This part joins gearbox, wheel axle and suspension on each side of a delivery robot. Datum: the axle line at the gearbox's mounting face; x toward the wheel, y fore and aft, z up.

- Gearbox: pilot 34.96 mm across and 2.5 mm long; four M6 threads at y ±25, z ±22.
- Axle: two 6202 bearings at x 3 to 14 and 20 to 31, then a 20 mm collar. The 150 x 40 wheel starts at x 38.
- Two upright 12 mm rods at x 17, y ±55, each with two 12 x 21 x 30 ball bushings and a 16 mm long spacer between them.
- Spring seats with 21 mm spigots, 3.8 mm long, rest at z 90.
- Rubber stops on the rod feet, tops at z -1, must be met after 8 mm of downward travel. The feet fill the space beyond y ±44 below them.
- Chassis opening: x -4 to 46, y ±74.

Wheel load is up to 283 N and torque 10 N m. 240 a year.

Bearing and bushing bores must stay square to each other, so one block of 6061-T6 is milled all over; 240 a year justifies a fixture but no casting.

The thickness adds up along the axle: 3 mm for the pilot and its gap, 11 + 6 + 11 mm for the bearings, and a 3 mm lip that stops the outer one. That makes 34 mm. Both bearings share one 34.99 mm seat bored from the gearbox side, which also centres the gearbox.

The rod bores are 21 mm wide and 80 mm deep, for two bushings, a 16 mm gap and the spring seat's spigot. They leave 6.5 mm of wall on either face. The wheel's offset gives 283 N x 41 mm = 11.6 N m, or 126 N a bushing over their 46 mm spacing. Full torque loads them more: 10 N m pushes with 133 N at the floor, 146 mm below the middle of the upper bushings, so each lower one takes 133 N x 146 / 46 / 2 = 211 N fore and aft. The push also lies 41 mm outside the rods, which adds 25 N to the 126 N across. Together that is about 260 N on the worst bushing; this size is rated at about 410 N.

Below the lugs the body narrows to 68 mm, 10 mm clear of each rod foot. The lugs' undersides lie at z 7, which gives the 8 mm of travel. Counterbores sink the four gearbox screws on the wheel side.

CAD program (FreeCAD, mm):

```python
"""Motor carrier. x counts from the robot's middle, so the gearbox's mounting face lies at x 92; y and z are the brief's."""

import FreeCAD as App
import Part
from FreeCAD import Vector

CLEAR = {3: 3.4, 4: 4.5, 5: 5.5, 6: 6.6, 8: 9}
LEAD_IN = 0.5
PLATE_Z = 70
WHEEL_D = 150
AXLE_Z, TRAVEL = WHEEL_D / 2, 8
BEARING_SEAT = 34.99
GEARBOX_X = (30, 92)
GEARBOX_PITCH = (50, 44)
CARRIER_X, CARRIER_Y, CARRIER_Z, CARRIER_LIP, LIP_D = (GEARBOX_X[1], 126), (34, 70), (-32, 90), 3, 30
CARRIER_CORNER, COUNTERBORE = 9, (11, 8)
ROD_X = sum(CARRIER_X) / 2
ROD_Y = 55
BUSH_D = 21
ROD_WAY = 13
BUSH_DEPTH = 80
BUFFER_T = 4
LUG_Z = PLATE_Z + BUFFER_T + TRAVEL - AXLE_Z
X = Vector(1, 0, 0)
Z = Vector(0, 0, 1)


def corners(width, height):
    return [(x * width / 2, y * height / 2) for y in (-1, 1) for x in (-1, 1)]


def carrier_body():
    (neck, lug), (low, top) = CARRIER_Y, CARRIER_Z
    points = [(neck, low), (neck, LUG_Z), (lug, LUG_Z), (lug, top), (-lug, top), (-lug, LUG_Z), (-neck, LUG_Z), (-neck, low)]
    outline = Part.makePolygon([Vector(inner, y, z) for y, z in points + points[:1]])
    body = Part.Face(outline).extrude(X * depth)
    edges = [
        e for e in body.Edges
        if abs(e.CenterOfMass.x - (inner + outer) / 2) < 1e-4 and abs(abs(e.CenterOfMass.y) - neck) < 1e-4
    ]
    return body.makeFillet(CARRIER_CORNER, edges)


inner, outer = CARRIER_X
depth = outer - inner
part = carrier_body()
part = part.cut(Part.makeCylinder(LIP_D / 2, depth, Vector(inner, 0, 0), X))
for y, z in corners(*GEARBOX_PITCH):
    part = part.cut(Part.makeCylinder(CLEAR[6] / 2, depth, Vector(inner, y, z), X))

# seat for two 6202 bearings and the gearbox's pilot
part = part.cut(Part.makeCylinder(BEARING_SEAT / 2, depth - CARRIER_LIP, Vector(inner, 0, 0), X))
part = part.cut(Part.makeCone(BEARING_SEAT / 2 + LEAD_IN, BEARING_SEAT / 2, LEAD_IN, Vector(inner, 0, 0), X))

for y, z in corners(*GEARBOX_PITCH):
    part = part.cut(Part.makeCylinder(COUNTERBORE[0] / 2, COUNTERBORE[1], Vector(outer - COUNTERBORE[1], y, z), X))

top = CARRIER_Z[1]
for y in (-ROD_Y, ROD_Y):
    part = part.cut(Part.makeCylinder(ROD_WAY / 2, top - LUG_Z, Vector(ROD_X, y, LUG_Z), Z))
    part = part.cut(Part.makeCylinder(BUSH_D / 2, BUSH_DEPTH, Vector(ROD_X, y, top - BUSH_DEPTH), Z))
    part = part.cut(Part.makeCone(BUSH_D / 2, BUSH_D / 2 + LEAD_IN, LEAD_IN, Vector(ROD_X, y, top - LEAD_IN), Z))

result = part
Part.show(result)
```
